- Fixes a mower's floating bumper to the rubber posts that it hangs on.
- At each post the bumper has a level plastic floor 3 mm thick, with a 4.4 mm hole and a flat underside about 28 mm across.
- A steel M4 stud comes down through the hole and stands 7 mm proud below.
- This part goes on from below with a socket spanner, and comes off again for service.
- Worst load: somebody leans on the bumper, and 66 N pushes its floor down, away from one post.
- Underneath it meets wet grass, mud and hose water.
- 300,000 a year.

The stud needs a metal thread that survives service, and the bumper's thin floor needs a wide seat. A moulded cap over a brass insert gives both, and covers the stud's end.

The flange is 22 mm across, so 66 N presses on the floor with only about 0.2 N/mm². On the flange's far side stands a hexagon, 12 mm across flats at its root, for the spanner. The hole is 5.6 mm wide for a heat-set M4 insert 6 mm long, and 7.6 mm deep, so the stud ends 0.6 mm short of the bottom. The closed end, 1.9 mm thick, keeps mud off the thread.

The load tries to pull the insert out toward the flange. Spread over its knurl, 6.3 mm across and 6 long, that is 0.6 N/mm², little for PA6-GF30. Moulding suits 300,000 a year.

CAD program (FreeCAD, mm):

```python
"""Post cap."""

import math
import FreeCAD as App
import Part
from FreeCAD import Vector

DRAFT = 1.2  # walls
INSERT_HOLE = 5.6


def slope(height, angle=DRAFT):
    """How far a drafted wall leans over that height."""
    return abs(height) * math.tan(math.radians(angle))


def sewn(faces):
    solid = Part.Solid(Part.Shell(faces))
    if solid.Volume < 0:
        solid.reverse()
    return solid


def prism(lower, upper):
    """A flat-sided solid between two rings of corners."""
    faces = [Part.Face(Part.makePolygon(ring + ring[:1])) for ring in (lower, upper)]
    for k in range(len(lower)):
        a, b, c, d = lower[k - 1], lower[k], upper[k], upper[k - 1]
        faces.append(Part.Face(Part.makePolygon([a, b, c, d, a])))
    return sewn(faces)


def turned(profile):
    """A profile of (radius, z) revolved about an upright axis."""
    points = [Vector(r, 0, z) for r, z in profile]
    face = Part.Face(Part.makePolygon(points + points[:1]))
    return face.revolve(Vector(0, 0, 0), Vector(0, 0, 1), 360)


def hexagon(flats, z):
    radius = flats / math.sqrt(3)
    return [Vector(radius * math.cos(math.radians(turn)), radius * math.sin(math.radians(turn)), z)
            for turn in range(0, 360, 60)]


def make_post_cap():
    """The moulded hexagon cap that fixes the bumper to a post, over a brass insert.

    Drawn upside down: the flange's seat lies on z = 0, and +z points down on the mower.
    """
    flange = turned([(0, 0), (11, 0), (10.9, 1.2), (9.5, 2.2), (0, 2.2)])
    grip = prism(hexagon(12, 1), hexagon(12 - 2 * slope(9.5 - 1), 9.5))
    bore = Part.makeCylinder(INSERT_HOLE / 2, 7.6 + 1, Vector(0, 0, -1))
    return flange.fuse(grip).removeSplitter().cut(bore)


result = make_post_cap()
Part.show(result)
```
